A fitter who changes the punch of a riveting spindle first takes off this nut, with the spindle still on the robot. It holds the punch guide on the end face of the clamp head, which is the datum. The head's spigot has an M36 × 1 thread over the last 6 mm, and a shoulder 8 mm behind the face. The guide lies on the face with a flange of 32 mm, 3.5 mm thick, and goes on forwards as a cylinder of 26 mm up to 8 mm, where the rivet receiver begins. With the ram home, a fixed mouth of 62 mm surrounds everything up to 2 mm behind the face. Setting forces press the guide onto the head, so the nut takes only its own tightening and the receiver's pull. Dust and adhesive reach it. We need 400 a year.

The nut is a cap with a lip that draws the guide's flange onto the head. It runs from 7 mm behind the face to 6 mm in front. That leaves 1 mm to the shoulder, so it tightens on the flange and nothing else, and 2 mm to the receiver. The lip is 2.5 mm thick, and its 26.3 mm bore passes over the guide.

Four slots for a hook spanner, 10 mm wide and 3.5 mm deep, run over the full length, and 8 mm of them are in reach with the ram home. Their corners are rounded to the cutter's radius.

At 49 mm outside it keeps well clear of the mouth. It is turned from 42CrMo4, with a relief behind the M36 thread, and then slotted.

The model, in CadQuery:

```python
"""Guide nut. Names that end in _Z are heights in the spindle, where the clamp head's end face lies at 689.
The nut itself is built from z = 0 at its rear end, 7 mm behind that face, with z forwards."""

import cadquery as cq

EDGE = 0.5
HEAD_SPIGOT_D = 36
HEAD_END_Z = 689
GUIDE_D = 26
GUIDE_FLANGE_T = 3.5
GUIDE_NUT_D = 49
GUIDE_NUT_Z = 682
GUIDE_NUT_END_Z = 695
GUIDE_NUT_SLOT = (10, 3.5)

GUIDE_FLANGE_END_Z = HEAD_END_Z + GUIDE_FLANGE_T

length = GUIDE_NUT_END_Z - GUIDE_NUT_Z
seat = GUIDE_FLANGE_END_Z - GUIDE_NUT_Z
outer_r = GUIDE_NUT_D / 2
spigot_r = HEAD_SPIGOT_D / 2
relief_r = (HEAD_SPIGOT_D + 0.4) / 2
guide_r = (GUIDE_D + 0.3) / 2

nut = (
    cq.Workplane("XZ")
    .polyline([
        # outside
        (outer_r - EDGE, 0),
        (outer_r, EDGE),
        (outer_r, length - 0.8),
        (outer_r - 0.8, length),
        # bore, from the front end back
        (guide_r + 0.3, length),
        (guide_r, length - 0.3),
        (guide_r, seat + 0.3),
        (guide_r + 0.3, seat),
        (relief_r, seat),
        (relief_r, seat - 2),
        (spigot_r, seat - 2),
        (spigot_r, 0.3),
        (spigot_r + 0.3, 0),
    ])
    .close()
    .revolve(360, (0, 0, 0), (0, 1, 0))
)

# Four slots for a hook spanner; their corners have the cutter's radius.
width, depth = GUIDE_NUT_SLOT
slot = cq.Workplane("XY").rect(2 * depth, width).extrude(length).edges("|Z").fillet(2.5)
hook_slots = (
    cq.Workplane("XY")
    .polarArray(outer_r, 0, 360, 4)
    .eachpoint(lambda loc: slot.val().moved(loc))
)

result = nut.cut(hook_slots)
```
